Each wheel of a pool robot turns on a stub moulded with the hull. We want a replaceable sleeve between them, so that wear never reaches the hull.

Depths are from the machine's centre plane. The stub tapers from 22.5 mm at depth 143.5 to 22.0 mm at its end, 170. Four small pads round its foot end at 143.5. In its end face is a 4 mm square pocket, 3 mm deep, centred 10 mm off the axis; one corner points outward, and the pocket is open there. A retaining disc closes the end at 170.

The wheel is acetal. Its hub runs from depth 146 to 169.7, 33.6 mm across at the inner end; the bore is 28.4 mm there and 28.0 at the outer end.

It turns at 22 rpm under water with silt and no grease. The worst load, at the motor's current limit, is 210 N across the axis. The sleeve itself must not turn. We use 80,000 a year.

Wear belongs on a cheap piece, so this is a plain moulded acetal sleeve with a wall of about 2.7 mm. At 210 N the pressure is 210 / (28 × 23) = 0.33 MPa, and the surface moves at only 0.03 m/s. Acetal on acetal is not the best pair for wear, but at this load and speed, in water, it will do; an endurance run must confirm it.

Both faces follow their neighbours' taper, which is also the draft the mould needs. That leaves 0.12 mm round the stub and 0.2 mm to the wheel.

A 2.2 mm flange, 36 mm across, sits on the hull's pads and covers the end of the wheel's hub, so the wheel rubs on the bush and never on the hull. It leaves the wheel 0.3 mm of end play there.

A 2.2 mm lug at the outer end drops into the stub's pocket and stops the sleeve turning. The disc then shuts it in.

CAD program (CadQuery, mm):

```python
"""Bush. It is keyed to the stub by a lug."""

import cadquery as cq

WHEEL_X = 146
STUB_D, STUB_END, BUSH_D, BUSH_X = 22, 170, 28, 143.5

r, stub = BUSH_D / 2, STUB_D / 2
bush = (
    cq.Workplane("XZ")
    .polyline([
        (stub + 0.8, BUSH_X), (r + 4, BUSH_X), (r + 4, WHEEL_X - 0.3), (r, WHEEL_X - 0.3),
        (r - 0.22, STUB_END - 0.6), (r - 0.8, STUB_END),
        (stub + 0.1, STUB_END), (stub + 0.35, BUSH_X + 0.6),
    ])
    .close()
    .revolve(360, (0, 0, 0), (0, 1, 0))
)
lug = (
    cq.Workplane("XY", origin=(8.6, 0, STUB_END - 2.6))
    .box(stub + 1 - 8.6, 2.2, 2.6, centered=(False, True, False))
    .rotate((0, 0, 0), (0, 0, 1), 45)
)

result = bush.union(lug)
```
